Design the lowest block of an underwater vehicle's buoyancy, to lift at least 120 kg in sea water at 3,000 m; 12 a year. Measured from the stern, the centreline and the vehicle's underside, it fills the height from z 825, where it rests on a beam, to z 1020, where the next foam course is bonded on. Side plates stand at y ±810. Aft of x 663 a vertical thruster needs open water, and at x 1580 another foam block begins, 720 mm wide. A lift column of two plates passes through, within x 1090 to 1310 and y ±75. Four thrusters at z 762 blow past in jets 460 mm across: their axes run at 45 degrees through (436, ±640), forward and outboard, and through (1826, ±640), aft and outboard.

The jets decide the outline. The aft flanks run at 45 degrees, parallel to the aft jets and 271 mm from their axes, where the jet's radius is 230. Toward the bow the flanks slope as well: the underside is cut back further than the top, which leaves about 74 mm beside those jets. The top reaches y ±805, so the next course has a broad face to bond to.

The material is rigid syntactic foam for 3,000 m, of 416 kg/m³. The block holds about 0.23 m³, and 0.23 × (1,025 − 416) gives 140 kg of lift.

A well of 270 by 180 leaves the column 25 mm at each end and 15 at each side. Its corners have a radius of 48.

The block is routed from a bonded slab, upside down: the smaller face is then on top, and the cutter reaches every sloping flank in one setting. A painted skin seals the surface.

The part in CadQuery (millimetres):

```python
"""Foam keel. Its aft flanks stand upright, parallel to the aft jets; its side and fore flanks slope inward to the underside."""

import cadquery as cq

LIFT_X = 1200
COURSES = (825, 1020, 1205, 1390, 1575, 1760, 1945)  # bonded slabs, each within the router's stroke
KEEL_BOW = 1580
FOAM_CORNER = 48
WELL_LENGTH = 135
COLUMN_WELL = 90
KEEL_STERN = (665, 485)
KEEL_HALF = 360


def both_sides(*corners):
    """The corners of an outline that is symmetric about the x axis, from the corners of one half."""
    return [*corners, *[(x, -y) for x, y in reversed(corners)]]


depth = COURSES[1] - COURSES[0]

keel = (
    cq.Workplane("XY", origin=(0, 0, COURSES[0]))
    .polyline(both_sides(KEEL_STERN, (850, 670), (1270, 670), (KEEL_BOW, KEEL_HALF)))
    .close()
    .workplane(offset=depth)
    .polyline(both_sides(KEEL_STERN, (985, 805), (1420, 805), (KEEL_BOW, 645)))
    .close()
    .loft(ruled=True)
)

well = (
    cq.Workplane("XY", origin=(LIFT_X, 0, COURSES[0]))
    .box(2 * WELL_LENGTH, 2 * COLUMN_WELL, depth, centered=(True, True, False))
    .edges("|Z")
    .fillet(FOAM_CORNER)
)

result = keel.cut(well)
```
